A hand-opened gas purifier needs a label that shows its pressure rating, its gases and how to vent it, on at least 70 cm² of print. It goes on a black anodised aluminium barrel, 44.45 mm across, which is straight from 38.3 to 125.5 mm from the shell's open rim. Hands, solvent wipes and -40 to 74 °C must not lift it, and 1,500 a year are applied by one fitter.

Metallised polyester film, 0.1 mm thick and self-adhesive, stands wiping and bends easily round the barrel: the strain is only 0.05 / 22.3, or 0.2%, so it has little urge to spring open.

The barrel is 139.6 mm round. A label 130 mm long leaves a gap of nearly 10 mm, so the ends never overlap and the fitter needn't match them exactly. At 63.5 mm wide it gives 82.5 cm². It starts 55.5 mm from the rim and ends at 119 mm, clear of both ends of the straight barrel.

The outline is a plain rectangle, which a cheap steel-rule die can blank. Its corners have a 2 mm radius, because a sharp corner is the first to peel.

The model, in OpenSCAD:

```openscad
// Label, as it lies round the barrel. z = 0 is its edge nearest the shell's open rim, 55.5 mm from that rim.

$fn = 360;

BARREL_D = 44.45;
LABEL_W = 63.5;
LABEL_T = 0.1;
LABEL_R = 2;
LABEL_L = 130;

half_angle = LABEL_L / (BARREL_D + LABEL_T) * 180 / PI;
eps = 0.01;

// Rounds both corners of the end at -half_angle
module end_cutter() {
    rotate([0, 0, -half_angle])
        translate([BARREL_D / 2 - 1, 0, 0])
            rotate([90, 0, 90])
                linear_extrude(2)
                    difference() {
                        translate([-eps, -eps])
                            square([LABEL_R + eps, LABEL_W + 2 * eps]);
                        hull()
                            for (z = [LABEL_R, LABEL_W - LABEL_R])
                                translate([LABEL_R, z])
                                    circle(LABEL_R);
                    }
}

module label() {
    difference() {
        rotate([0, 0, -half_angle])
            rotate_extrude(angle = 2 * half_angle)
                translate([BARREL_D / 2, 0])
                    square([LABEL_T, LABEL_W]);
        end_cutter();
        mirror([0, 1, 0])
            end_cutter();
    }
}

label();
```
